Under a robot track's carriage, a felt gear runs along the rack and oils its teeth; this part holds the gear and brings it the oil. Heights are measured down from a round seat, 31 mm in diameter, recessed 5 mm into the deck's underside. An M8 × 25 screw comes down through the deck at its centre and reaches 11 mm below the seat. The felt gear has a 17 mm bore, is 38 mm wide, and its middle must lie 50.5 mm down. It turns at up to 350 rpm with almost no load, and an M6 screw with a 22 mm washer keeps it on from below. Oil arrives by a 4 mm tube whose fitting has an M6 taper thread and a hexagon of 10 mm, and must fit between the deck and the gear. Sixty a year.

One turned piece can be the post, the axle and the oil pipe. It is C45, 70 mm long and blackened. The upper 31 mm is 30 mm in diameter, and its top sits in the deck's recess. The axle below is 16.9 mm in diameter and 39 mm long, so the 38 mm felt has 1 mm of end play and turns freely.

Oil enters from the side, 24 mm below the seat. There the fitting's hexagon passes under the deck and above the felt. It runs down a 5 mm bore and leaves through a 4 mm port at the middle of the felt's width.

The bore is drilled from below, and its mouth is tapped M6 for the end screw, which closes it with thread lock. The M8 hole from above stops just under 2 mm short of the oil way, so oil cannot climb into the deck screw.

The model, in CadQuery:

```python
"""Felt spindle. Oil enters at the side, runs down the axle and leaves into the felt; the end screw and its thread lock seal the way.
z = 0 is the axle's lower end and Z points up; the deck's seat is at z = 70."""

import math
import cadquery as cq

BED_Z = 20
BEAM = 150
PAD_T = 17
SEAT_Z = BED_Z + BEAM + PAD_T
BLOCK_H = 70
RACK_W = 39
MESH_Z = SEAT_Z + RACK_W / 2
SPINDLE_D, AXLE_D, AXLE_L, SPINDLE_INLET = 30, 16.9, 39, 22
BLOCK_Z = SEAT_Z + BLOCK_H


def turned(profile):
    """Half section (radius, z), revolved about Z."""
    return cq.Workplane("XZ").polyline(profile).close().revolve(360, (0, 0), (0, 1))


def blind_hole(d, depth, drill, drilled):
    """The room of a tapped or reamed hole that goes down from z = 0 and ends in the drill's point."""
    point = drilled + drill / 2 * math.tan(math.radians(20))
    return turned([(0, 0), (d / 2, 0), (d / 2, -depth), (drill / 2, -depth), (drill / 2, -drilled), (0, -point)])


SPINDLE_L = BLOCK_Z - MESH_Z + AXLE_L / 2
SPINDLE_THREAD, SPINDLE_DRILLED, OIL_WAY_D, OIL_PORT_D = 14, 17, 5, 4
INLET_Z, INLET_THREAD = SPINDLE_L - SPINDLE_INLET - 2, 9

top_hole = blind_hole(8, SPINDLE_THREAD, 6.8, SPINDLE_DRILLED)
oil_way = blind_hole(6, SPINDLE_THREAD, OIL_WAY_D, SPINDLE_L - SPINDLE_INLET + 1)
r, axle = SPINDLE_D / 2, AXLE_D / 2
inlet = blind_hole(6, INLET_THREAD, OIL_WAY_D, r - 1)
oil_port = cq.Workplane("XZ", origin=(0, 0, AXLE_L / 2)).circle(OIL_PORT_D / 2).extrude(-r)

spindle = (
    turned([(0, 0), (axle - 1, 0), (axle, 1), (axle, AXLE_L), (r, AXLE_L), (r, SPINDLE_L - 0.5), (r - 0.5, SPINDLE_L), (0, SPINDLE_L)])
    .cut(top_hole.translate((0, 0, SPINDLE_L)))
    .cut(oil_way.rotate((0, 0, 0), (1, 0, 0), 180))
    .cut(inlet.rotate((0, 0, 0), (1, 0, 0), -90).translate((0, r, INLET_Z)))
    .cut(oil_port)
)

result = spindle
```
